- Rear half of the lower cover round a robot's base, and the door to its battery and motor driver. Technicians take it off often.
- Datum: floor, and the middle of the drive axle; y rearward; mm.
- It meets a matching front cover at y = 30, flush. The shared outline is a rounded rectangle, half width 206 at the bottom and 202 at z = 239, half depth 220 and 217.
- Above z = 239 sits another cover, which comes off first, straight to the rear.
- Below, a bumper skirt overlaps it up to z = 108. The skirt's inside has half width 209 and half depth 223, and it slides 3 along y.
- M4 threads in the frame lie behind these points of the outside: (±191, 166, 119), (±202, 38, 231), (±8, 217, 231).
- A sensor panel shows at z = 162, in a window of 280 × 30 with 8 mm corners. It is 0.3 smaller all round, and its 6 mm flange is glued behind the wall.
- It carries that panel and takes knocks. 150 a year.

A large, light shell at 150 a year suits vacuum-formed ABS, about 3 mm thick, painted white. The given outline narrows by 2.7 to 3.5 mm a side over the height, about 1 to 1.5° of draft, so it leaves the tool freely. Since the front cover shares the outline, one tool can form a closed ring that is sawn into both.

The lower edge is at z = 98: 10 mm below the skirt's rim, so no gap shows, yet once the cover above is off, a 12 mm lift frees this one to slide back. With that cover in place it can rise only 0.3 mm. About 3.4 mm lie between it and the skirt's rim at the back, just more than the 3 mm stroke.

Edges stop 0.3 mm short of both seams. Six 4.5 mm holes take the M4 screws. The sensor panel's window is milled after forming, which keeps its edge square for a flush fit.

The part in build123d (millimetres):

```python
"""Lower back cover."""

import functools
import math
from itertools import accumulate
from build123d import *

HEIGHT = 1450
CLEAR = {2.2: 2.5, 3: 3.4, 4: 4.5, 5: 5.5, 6: 6.6}  # clearance holes
SIDES = (1, -1)
WALL = 3  # formed ABS covers, on average
SEAM = 0.3  # play at a cover's edge
BASE = ((80, 206, 220, 4.6), (170, 204, 218.5, 4.6), (240, 202, 217, 4.4), (287, 195, 210, 3.9), (330, 186, 196, 2.8), (360, 178, 181, 2.2), (381, 169, 169, 2), (420, 152, 152, 2))
TRUNK = (  # (height, half width, depth to the front, depth to the back, fullness)
    (380, 170, 170, 170, 2), (400, 161, 161, 161, 2), (425, 155, 154, 154, 2), (465, 152, 149, 149, 2.05), (525, 155, 147, 147, 2.1),
    (590, 161, 147, 147, 2.15), (670, 171, 149, 148, 2.2), (720, 180, 151, 149, 2.25), (780, 196, 154, 151, 2.3), (845, 208, 155, 153, 2.3),
    (905, 213, 154, 154, 2.35), (955, 214, 151, 155, 2.35), (1005, 211, 146, 155, 2.35), (1055, 203, 138, 153, 2.35), (1120, 187, 125, 149, 2.3),
    (1152, 172, 117, 145, 2.2), (1164, 162, 110, 143, 2.1), (1173, 152, 96, 141, 2.05), (1181, 142, 79, 138, 2), (1195, 120, 52, 132, 2),
    (1210, 97, 36, 124, 2), (1226, 72, 27, 113, 2))
BACK = tuple((z, a, b, n) for z, a, f, b, n in TRUNK)
BASE_LOW = 98
SLOT_TOP = 239
BASE_SEAM_Y = 30  # front and back covers part here, so that they come off with the robot's upper body in place
SEAM_SCREWS, SEAM_LEAN, SEAM_PLAY = 16, 2.6, 0.7  # pitch of the four screws on a seam bracket, its lean, its distance from the covers
CORNER_SCREW_ANGLE, CORNER_SCREW_Z = 39, 119  # the angle about the base's middle, from the side
REAR_PANEL_SIZE = (280, 30)
REAR_PANEL_R = 8
REAR_PANEL_Z = 162
LIDAR_DECK = 196
FAR = 300  # longer than any cover is deep


def facing(point, way, x=None):
    """A place whose z axis points that way."""
    return Location(Plane(point, x_dir=x, z_dir=way))


def grid(pitch, at=(0, 0)):
    """Four points about a middle."""
    return [(at[0] + sx * pitch[0] / 2, at[1] + sy * pitch[1] / 2) for sx in SIDES for sy in SIDES]


def block(x, y, z):
    """A box between two values on each axis."""
    (x0, x1), (y0, y1), (z0, z1) = sorted(x), sorted(y), sorted(z)
    return Solid.make_box(x1 - x0, y1 - y0, z1 - z0, Plane((x0, y0, z0)))


@functools.cache
def row_at(rows, z):
    """Half width, half depth and fullness at a height, on curves through the rows that never overshoot them."""
    k = min(max(sum(row[0] <= z for row in rows) - 1, 0), len(rows) - 2)
    rates = [[(v - u) / (b[0] - a[0]) for u, v in zip(a, b)] for a, b in zip(rows, rows[1:])]
    slopes = [[2 * p * q / (p + q) if p * q > 0 else 0 for p, q in zip(rates[max(i - 1, 0)], rates[min(i, len(rates) - 1)])] for i in (k, k + 1)]
    h = rows[k + 1][0] - rows[k][0]
    t = (z - rows[k][0]) / h
    return [(1 + 2 * t) * (1 - t) ** 2 * a + t * (1 - t) ** 2 * h * p + t * t * (3 - 2 * t) * b + t * t * (t - 1) * h * q for a, b, p, q in zip(rows[k], rows[k + 1], *slopes)][1:]


def on_skin(rows, z, angle, inset=0):
    """The point at height z and at an angle round the section, inset below the skin, and the outward normal there."""

    def point(height, turn):
        a, b, n = row_at(rows, height)
        c, s = math.cos(math.radians(turn)), math.sin(math.radians(turn))
        reach = (abs(c) ** n + abs(s) ** n) ** (-1 / n)
        return Vector(a * c * reach, b * s * reach, height)

    level = z
    for _ in range(4):
        normal = (point(level, angle + 0.1) - point(level, angle - 0.1)).cross(point(level + 1, angle) - point(level - 1, angle)).normalized()
        level = z + inset * normal.Z
    return point(level, angle) - normal * inset, normal


@functools.cache
def skin(rows, low, high, inset=0, step=16):
    """The solid within a cover's skin from low to high, lofted through even sections; with inset, what lies that far below the skin."""
    heights = [low + (high - low) * k / 200 for k in range(201)]
    outline = [(z, *row_at(rows, z)[:2]) for z in heights]
    run = [0, *accumulate(math.dist(a, b) for a, b in zip(outline, outline[1:]))]
    count, sections = max(math.ceil(run[-1] / step), 4), []
    for i in range(count + 1):
        z = min(zip(run, heights), key=lambda pair: abs(pair[0] - run[-1] * i / count))[1]
        quarter = [on_skin(rows, z, 90 - 9 * k, inset)[0] for k in range(11)]
        half = quarter + [Vector(p.X, -p.Y, z) for p in quarter[-2::-1]]
        ring = half + [Vector(-p.X, p.Y, z) for p in half[-2:0:-1]]
        start = 20 if rows is BACK else 0  # where the section closes: 0 is the middle of the rear, as here, and 20 the middle of the front
        sections.append(Wire([Edge.make_spline(ring[start:] + ring[:start], periodic=True, parameters=list(range(41)))]))
    return Solid.make_loft(sections)


CORNER_FIXINGS = [on_skin(BASE, CORNER_SCREW_Z, turn) for turn in (CORNER_SCREW_ANGLE, -CORNER_SCREW_ANGLE, 180 + CORNER_SCREW_ANGLE, 180 - CORNER_SCREW_ANGLE)]
CORNER_SCREWS = [facing(point, (normal.X, normal.Y, 0)) for point, normal in CORNER_FIXINGS]


def to_skin(place):
    """A place moved along its z axis on to the base's skin."""
    for _ in range(3):
        x, y, z = place.position
        a, b, n = row_at(BASE, z)
        place = place * Pos(0, 0, math.hypot(x, y) * ((abs(x / a) ** n + abs(y / b) ** n) ** (-1 / n) - 1))
    return place


SEAM_X, SEAM_BACK = (size - WALL - SEAM_PLAY for size in row_at(BASE, SLOT_TOP)[:2])
SEAM_BRACKETS = [facing((x, y, LIDAR_DECK), (0, 0, 1), way) for x, y, way in ((SEAM_X, BASE_SEAM_Y, (1, 0, 0)), (-SEAM_X, BASE_SEAM_Y, (-1, 0, 0)), (0, SEAM_BACK, (0, 1, 0)))]
SEAM_LEG = Pos(0, 0, SLOT_TOP - LIDAR_DECK) * Rotation(0, 90 - SEAM_LEAN, 0)  # a bracket's face, where upper and lower covers meet
SEAM_FIXINGS = [to_skin(bracket * SEAM_LEG * Pos(*at)) for bracket in SEAM_BRACKETS for at in grid((SEAM_SCREWS, SEAM_SCREWS))]


def base_screws(side, upper):
    """The screws through the wall of a front (-1) or back (1) base cover."""
    return [place for place in CORNER_SCREWS + SEAM_FIXINGS if (place.position.Y - BASE_SEAM_Y) * side > 0 and (place.position.Z > SLOT_TOP) == upper]


def base_half(side):
    """The room of the base's front (-1) or back (1) covers."""
    return block((-FAR, FAR), (BASE_SEAM_Y + side * SEAM, side * FAR), (0, HEIGHT))


def rear_panel_prism(grow):
    with BuildPart() as prism:
        with BuildSketch(Plane.XZ.offset(-150)):
            with Locations((0, REAR_PANEL_Z)):
                RectangleRounded(*[side + 2 * grow for side in REAR_PANEL_SIZE], REAR_PANEL_R + grow)
        extrude(amount=-100)
    return prism.part


def lower_cover_body(inset):
    return skin(BASE, BASE_LOW - 2 * inset, SLOT_TOP - SEAM + 2 * inset, inset)


def lower_cover(side):
    """Front (-1) and back (1) cover are the two ends of one formed shell."""
    with BuildPart() as cover:
        add(lower_cover_body(0))
        add(lower_cover_body(WALL), mode=Mode.SUBTRACT)
        add(base_half(side), mode=Mode.INTERSECT)
        with Locations(*base_screws(side, upper=False)):
            Cylinder(CLEAR[4] / 2, 4 * WALL, mode=Mode.SUBTRACT)
    return cover.part


with BuildPart() as cover:
    add(lower_cover(1))
    add(rear_panel_prism(0), mode=Mode.SUBTRACT)

result = cover.part
```
